A motor's front bearing must stay put when the shaft is pushed inward with 343 N. Design the piece that holds its outer ring.

Take the bearing's inner end face as zero. The bearing is 62 mm outside; its outer ring is solid from 51 mm outward, and everything inside that is seal or turns with the shaft. The aluminium housing round it has a flat floor 0.3 mm back from the bearing's face, toward the bearing, in a round recess of 90.5 mm. Four M5 threads, 12 mm deep, stand in that floor on a 76 mm circle, 90° apart.

On the open side, the rotor begins 19 mm from zero, and winding heads surround the space at 56 mm radius. It runs dry at up to about 100 °C. One per motor, 1,500 a year.

The job needs a flat ring, so it is laser cut from 6.35 mm S235, drilled in a jig and zinc plated.

The outside is 90 mm, which centres it in the recess with 0.5 mm of play. The bore is 53 mm. It overlaps the outer ring by 4.5 mm all round and stays 1 mm off the seal on each side.

Four 5.5 mm holes take M5 screws. The push of 343 N is only 86 N a screw, so tightening is the greater load. The screws pull at 38 mm radius, 8 mm outside the bearing's chamfered edge, over a 0.3 mm gap, and so bend the ring into a shallow cone. At the usual 6 N m each M5 pulls with about 6 kN, and the four would stress the edge of the bore to some 320 MPa, where S235 yields at 235 MPa. Tighten them to 3 N m, with thread lock: at 3 kN each the stress is about 160 MPa, and the ring still clamps with 12 kN against the push of 343 N. The gap ensures that the ring clamps the bearing and not the floor.

M5 x 16 screws leave over 9 mm in the thread. Their heads end 11.4 mm from the bearing, well short of the rotor at 19 mm.

The part in CadQuery (millimetres):

```python
"""Bearing retainer."""

import cadquery as cq

RETAINER_D = 90
RETAINER_IN_D = 53
RETAINER_T = 6.35
RETAINER_PCD = 76
RETAINER_ANGLES = (45, 135, 225, 315)
RETAINER_HOLE = 5.5


result = (
    cq.Workplane("XY")
    .circle(RETAINER_D / 2)
    .circle(RETAINER_IN_D / 2)
    .extrude(RETAINER_T)
    .faces(">Z")
    .workplane(origin=(0, 0, RETAINER_T))
    .polarArray(RETAINER_PCD / 2, RETAINER_ANGLES[0], 360, len(RETAINER_ANGLES))
    .hole(RETAINER_HOLE)
)
```
